- Cover for a scrubbing robot's lower right side; hirers pull it off by hand to reach brushes and dirt tray.
- Datum: floor, centreline; x outward, y rearward, z up (mm).
- Outer surface, shared with the neighbours: x 250 at y -186, z 158; 2° further out downward, 4.2° further in upward; 0.7° outward toward the rear; from y 60 it turns in on radius 205.
- Front cover ends at y -170.6; rear cover starts at y 130.6. Between y 108 and 130 the rear cover's edge is at z 220.6.
- The side panel above lies 4 under the surface; cover its lower edge, z 149.
- Frame sockets for 7 mm ball studs, 40 N each: stud collars at x 237.5, (y, z) = (-42, 140), (90, 140), (90, 55).
- A frame edge at x 235, y -170 to -167, z 135 can steady the front.
- Moving parts behind the cover reach x 238 as far back as y 42; the wheel, further back, reaches x 198. Sills: 20 high.
- Kicks, splashes; 1,500 a year.

Kicks and yearly volume point to injection-moulded PC-ABS. The wall is 3 mm, which leaves over 10 mm to the moving parts. Everything faces sideways, so a plain two-plate mould opening along x is enough.

Three bosses, 7.8 mm across, rise 11 to 14 mm from the wall to the stud collars. Their 3.4 mm pilots take thread-forming studs. Together the studs hold 120 N, within a two-handed pull. A fourth boss ends 0.3 mm short of the frame's edge and stops the front being pushed in.

The hem is at 30 mm, 10 above a sill, with a 40 mm radius at its rear corner. The top edge at 156 laps the side panel by 7 mm. At the rear, a strip 22 mm wide climbs to 220 to meet the rear cover, on a 60 mm radius. The seams are 0.6 mm.

The part in build123d (millimetres):

```python
"""Right skirt. It lies at negative x: here x points to the robot's left, not outward."""

import functools
import math
from build123d import *

X, Y, Z = Vector(1, 0, 0), Vector(0, 1, 0), Vector(0, 0, 1)
ADD, CUT, KEEP = Mode.ADD, Mode.SUBTRACT, Mode.INTERSECT
SIDES = (1, -1)
FAR = 1000
PILOT, BOSS_D = 3.4, 7.8  # for 4.2 thread-forming screws


def both(*points):
    """Each point, and its mirror image on the robot's right."""
    return [(side * x, *rest) for x, *rest in points for side in SIDES]


def tan(degrees):
    return math.tan(math.radians(degrees))


WALL = 3
HEM_Z, WAIST_Z, CROWN_Z = 30, 158, 870
HALF_WIDTH, NOSE_Y, BOW, CORNER_R = 250, -339, 17, 138  # the nose bows through BOW degrees to each side
TAIL_Y = 268
TAIL_R = 205
SIDE_LEAN, NOSE_LEAN, SKIRT_LEAN, SPLAY = 4.2, 4.6, 2, 0.7
SLOT_Y = -170
FLANK_Y = 108
FLANK_Z = 156
FLANK_R = 60
SEAM_Y = 130
PAN_Z = 195
TOP_Z = 770
NOSE_HALF = 235
BRACKET_LEG = 80
CATCH_GAP = 3.5
SKIRT_LEGS = (55, 140)
SKIRT_STOP = (NOSE_HALF + 0.3, SLOT_Y + 4.5, 135)
CATCHES = [  # each bracket, its seat, and the distances to its grommets
    *((f"Catch bracket-{n}", Plane(at, -X, -Z), [BRACKET_LEG]) for n, at in enumerate(both((70, -257, TOP_Z)), 1)),
    *((f"{name}-{n}", Plane((side * 234, y, PAN_Z), Y * -side, -Z), legs) for n, side in enumerate(SIDES, 1)
      for name, y, legs in (("Skirt bracket", -42, SKIRT_LEGS[:1]), ("Skirt post", 90, SKIRT_LEGS))),
]


def rods(d, starts, way, length, mode=ADD, draft=0):
    """A cylinder from each start; with draft it widens along its way."""
    planes = [Plane(Vector(start), z_dir=way) for start in starts]
    if draft:
        add([Solid.make_cone(d / 2, d / 2 + length * tan(draft), length, plane) for plane in planes], mode=mode)
    else:
        add([Solid.make_cylinder(d / 2, length, plane) for plane in planes], mode=mode)


def holes(d, starts, way, depth, draft=0):
    rods(d, starts, way, depth, CUT, draft)


def outline(plane, corners):
    """A polygon on a plane; a third number rounds that corner."""
    with BuildSketch() as sketch:
        with BuildLine():
            Polyline([corner[:2] for corner in corners], close=True)
        make_face()
        for u, v, *radius in corners:
            if radius:
                fillet(sketch.vertices().sort_by_distance((u, v, 0))[0], radius[0])
    face = sketch.face()
    return plane * (face if face.normal_at().Z > 0 else -face)


def across(corners, mode=KEEP):
    """Trims a piece to a side view, given as (y, z) corners."""
    extrude(outline(Plane.YZ.offset(-FAR / 2), corners), FAR, mode=mode)


def bosses(places, grip, inside, length=40, at=Location()):
    """Hollow bosses for thread-forming screws, from the face that they clamp to a cover's wall."""
    with BuildPart() as posts:
        for seat in (Plane(at.inverse() * head).offset(-grip) for head in places):
            rods(BOSS_D, [seat.origin], -seat.z_dir, length, draft=0.55)
            holes(PILOT, [seat.origin], -seat.z_dir, length, draft=-0.55)
        add(inside, mode=KEEP)
    add(posts.part)


def plan(plane, inset, half, nose, corner_r, tail, tail_r):
    """A level section: bowed nose, round corners, sides that splay toward a flat tail."""
    nose_r = corner_r + (half - corner_r) / math.sin(math.radians(BOW))
    bow = Vector(0, nose + nose_r)
    corner = bow - Y.rotate(Axis.Z, BOW) * (nose_r - corner_r)
    side = -Y.rotate(Axis.Z, 90 - SPLAY)
    level = corner + side * (corner_r - tail_r)
    rear = Vector(level.X + (tail - tail_r - level.Y) * tan(SPLAY), tail - tail_r)

    def arc(centre, r, first, last):
        return [centre - Y.rotate(Axis.Z, angle) * (r - inset) for angle in (first, (first + last) / 2, last)]

    left = [arc(corner, corner_r, BOW, 90 - SPLAY), arc(rear, tail_r, 90 - SPLAY, 180)]
    right = [[Vector(-p.X, p.Y) for p in points[::-1]] for points in left[::-1]]
    arcs, edges = [arc(bow, nose_r, -BOW, BOW), *left, *right], []
    for points, following in zip(arcs, arcs[1:] + arcs[:1]):
        edges.append(Edge.make_three_point_arc(*points))
        if (points[2] - following[0]).length > 0.01:
            edges.append(Edge.make_line(points[2], following[0]))
    return plane * Face(Wire(edges))


def body_plan(z, inset, tail=TAIL_Y, tail_r=TAIL_R):
    side, nose = ((z - WAIST_Z) * tan(lean if z > WAIST_Z else SKIRT_LEAN) for lean in (SIDE_LEAN, NOSE_LEAN))
    return plan(Plane.XY.offset(z), inset, HALF_WIDTH - side, NOSE_Y + nose, CORNER_R, tail - side, tail_r - side)


def lofted(*sections):
    return Solid.make_loft([section.outer_wire() for section in sections], ruled=True)


@functools.cache
def skin(inset):
    """The body from floor to crown."""
    return lofted(*(body_plan(z, inset) for z in (0, WAIST_Z, CROWN_Z)))


def heads(points, way, place=Location()):
    return [place * Plane(Vector(point), z_dir=-way).location for point in points]


STUDS = [head for _, seat, legs in CATCHES for head in heads([(0, -CATCH_GAP, leg) for leg in legs], -Y, seat.location)]


def make_left_skirt():
    top = FLANK_Z + FLANK_R + 4
    with BuildPart() as skirt:
        add(skin(0))
        add(skin(WALL), mode=CUT)
        split(bisect_by=Plane.YZ)
        across([(SLOT_Y, HEM_Z), (SEAM_Y, HEM_Z, 40), (SEAM_Y, top), (FLANK_Y, top), (FLANK_Y, FLANK_Z, FLANK_R), (SLOT_Y, FLANK_Z)])
        bosses([*STUDS[2:5], *heads([SKIRT_STOP], X)], 0, skin(WALL / 2))  # three studs, and a stop for the frame's edge
    return skirt.part


left = make_left_skirt()
plane = Plane.YZ

with BuildPart() as piece:
    add(left.mirror(plane))

result = piece.part
```
